Background: a quadcopter's body is two flat plates, 28 mm apart. This part closes its left side from the front arm's clamp to the rear arm's. Coordinates are x to the left and y to the tail, from the body's centre; heights are from the lower plate.

- The plates' edge runs along x = 37 at the waist and widens toward both clamps. Toward the rear the upper plate widens from y = 36; the lower one stays at x = 37, past the rear strap, until y = 54.
- Clamps, 18 × 28 mm, are centred at (84.4, −127.5), heading 20° forward of sideways, and at (86, 100.5), heading 30° back.
- Round 5 mm posts stand at (45, −89) and (47, 63).
- Screws for plastic, 2.5 mm, reach 5.5 mm down from the top plate at (33, −27) and (33, 7).
- An autopilot board ends at x = 31, its top 16 mm up. Its USB-C socket is at y = −6.5 and its button at y = −15.5, about 17 mm up. A rubber plug for a 22 × 8 slot, grooved for a 2.6 mm wall, covers both.
- Battery straps, 20 × 1.2 mm, cross the lower plate at y = −30 and y = 40.
- Outdoor use, 5,000 a year.

The wall winds from one clamp to the other and has to take screws, which suits a moulding in glass-filled nylon. It is 1.7 mm thick at the top and thins to about 1.1 mm at the foot, as draft on both faces lets it leave the mould.

Two eyes drop over the posts, so the plates trap the wall and it needs only the two screws at the waist. Their bosses hang 6 mm from the top edge and stop 22 mm up, clear of the board. At each end the wall runs on over the clamp's side with about 0.3 mm of play.

Round the 22 × 8 mm service window the wall is 2.8 mm thick at the top, which comes to 2.6 mm at the window's height and fills the plug's groove. The window needs a slide in the mould. Two notches in the foot, 22 mm wide and 2 mm high, let the straps through. Behind y = 36 the wall follows the upper plate and stands outside the lower one's straight edge, which leaves a gap in the floor at the rear strap, about 13 mm long and up to 4.5 mm wide. The rear stretch has four small upright ribs outside.

CAD program (CadQuery, mm):

```python
"""Left wall."""

import math
import cadquery as cq

M25_TAP_DRILL = 2.05
DRAFT, CORE_DRAFT, SHUT_DRAFT = 1, 0.6, 4  # degrees: screw bosses; wall, window and pilot holes; strap notches, where steel shuts on steel
MOULD_PLAY = 0.2
CORNER_R = 0.8
MOTOR_X, MOTOR_Y, ARM_Z = 215, 175, 116
FRONT, REAR = -1, 1
SWEEP = {FRONT: 20, REAR: 30}
ROOT = {FRONT: 130, REAR: 140}  # motor axis to the root clamp's face
GAP = 28
FLOOR_Z = ARM_Z - GAP / 2
WAIST_X = 37
WAIST_EDGE = [(45, -82), (WAIST_X, -68), (WAIST_X, 36), (45, 54), (56, 63)]
WALL_T, WALL_INSET, WALL_R = 1.7, 0.8, 4  # at the top, from where the draft thins the wall
WALL_RIB_R = 1.1
WALL_RIBS = [(43.7573, 54.1418), (55.1128, 63.8547), (68.9321, 72.2886), (76.6292, 76.9641)]  # a quarter of the way into the wall
WALL_SCREWS = [(33, -27), (33, 7)]
WALL_BOSS_D, WALL_BOSS_H = 5.4, 6
SERVICE = (22, 8)
SERVICE_Y = -9
SERVICE_Z = 119
SERVICE_WALL_T, SERVICE_WALL_L = 2.8, 52  # the wall is thicker round its window
EYE_D = 8.8
EYE_BORE = 5.3
FRONT_POST, REAR_POST = (45, -89), (47, 63)
CLAMP_L = 18
CLAMP_W = 28
CLAMP_R = 3
SKIRT_Y = CLAMP_W / 2 + MOULD_PLAY + WALL_T  # the walls run on over the clamp's sides
STRAP_Y = (-30, 40)
STRAP_WAY = (22, 2)


def clamp_place(end):
    arm = cq.Location((MOTOR_X, end * MOTOR_Y, 0), (0, 0, 1), end * SWEEP[end])
    return arm * cq.Location((-ROOT[end] - CLAMP_L / 2, 0, 0))


def corner(end, x, y):
    place = clamp_place(end) * cq.Location((x * CLAMP_L / 2, y * (SKIRT_Y + WALL_INSET), 0))
    return place.toTuple()[0][:2]


def run_in(depth, angle=DRAFT):
    """How far a drafted face leans in over this depth."""
    return depth * math.tan(math.radians(angle))


def top():
    return cq.Workplane("XY", origin=(0, 0, GAP))


def clamp_end(end):
    """All that lies beyond the wall's drafted end at this root clamp."""
    x = CLAMP_L / 2 - CLAMP_R
    beyond = (
        cq.Workplane("XZ")
        .polyline([(x, GAP), (x - run_in(GAP, CORE_DRAFT), 0), (200, 0), (200, GAP)])
        .close()
        .extrude(200, both=True)
    )
    return cq.Workplane(obj=beyond.val().moved(clamp_place(end)))


def plain_wall():
    """The stretch of wall from root clamp to root clamp, wrapped round the open bay between the arms."""
    bay = [
        corner(FRONT, 10, 1),
        corner(FRONT, -1, 1),
        *WAIST_EDGE,
        corner(REAR, -1, -1),
        corner(REAR, 10, -1),
    ]
    edge = cq.Wire.makePolygon([cq.Vector(x, y, GAP) for x, y in bay], close=True)
    edge = edge.fillet2D(WALL_R, edge.Vertices())
    posts = [FRONT_POST, REAR_POST]

    # the wall's inner side, with the eyes blended into it
    eyes = top().pushPoints(posts).circle(EYE_D / 2 + CORNER_R).extrude(-1)
    plan = (
        top()
        .newObject([edge])
        .toPending()
        .offset2D(WALL_INSET + WALL_T + CORNER_R)
        .extrude(-1)
        .union(eyes)
    )
    body = (
        plan.faces(">Z")
        .wires()
        .toPending()
        .offset2D(-CORNER_R)
        .extrude(-GAP, taper=CORE_DRAFT, combine=False)
    )

    outside = (
        top()
        .newObject([edge])
        .toPending()
        .offset2D(WALL_INSET)
        .extrude(-GAP, taper=-CORE_DRAFT)
    )
    ribs = top().pushPoints(WALL_RIBS).circle(WALL_RIB_R).extrude(-GAP, taper=CORE_DRAFT)
    bores = top().pushPoints(posts).circle(EYE_BORE / 2).extrude(-GAP, taper=-CORE_DRAFT)
    return (
        body.cut(outside)
        .cut(clamp_end(FRONT))
        .cut(clamp_end(REAR))
        .union(ribs)
        .cut(bores)
    )


def service_pad():
    x = WAIST_X - WALL_INSET - WALL_T / 2
    height = SERVICE_WALL_T - WALL_T / 2
    base = SERVICE_WALL_L / 2
    crest = base - height / math.tan(math.radians(30))
    return (
        top()
        .polyline([
            (x, SERVICE_Y - base),
            (x, SERVICE_Y + base),
            (x - height, SERVICE_Y + crest),
            (x - height, SERVICE_Y - crest),
        ])
        .close()
        .extrude(-GAP, taper=CORE_DRAFT)
    )


def service_window(reach=SERVICE_WALL_T):
    """Passes a USB-C plug."""
    return (
        cq.Workplane("YZ", origin=(WAIST_X - WALL_INSET - SERVICE_WALL_T, 0, 0))
        .center(SERVICE_Y, SERVICE_Z - FLOOR_Z)
        .slot2D(*SERVICE)
        .extrude(reach, taper=-CORE_DRAFT)
    )


def wall_boss(x, y):
    r = WALL_BOSS_D / 2
    return (
        top()
        .moveTo(x, y + r)
        .threePointArc((x - r, y), (x, y - r))
        .lineTo(x + r, y - r)
        .lineTo(x + r, y + r)
        .close()
        .extrude(-WALL_BOSS_H, taper=DRAFT)
    )


strap_ways = (
    cq.Workplane("XY")
    .pushPoints([(WAIST_X, y) for y in STRAP_Y])
    .rect(WAIST_X, STRAP_WAY[0])
    .extrude(STRAP_WAY[1], taper=SHUT_DRAFT)
)
wall_pilots = (
    cq.Workplane("XY", origin=(0, 0, GAP - WALL_BOSS_H))
    .pushPoints(WALL_SCREWS)
    .circle(M25_TAP_DRILL / 2)
    .extrude(WALL_BOSS_H, taper=-CORE_DRAFT)
)

wall = plain_wall().union(service_pad())
for screw in WALL_SCREWS:
    wall = wall.union(wall_boss(*screw))

result = wall.cut(strap_ways).cut(wall_pilots).cut(service_window())
```
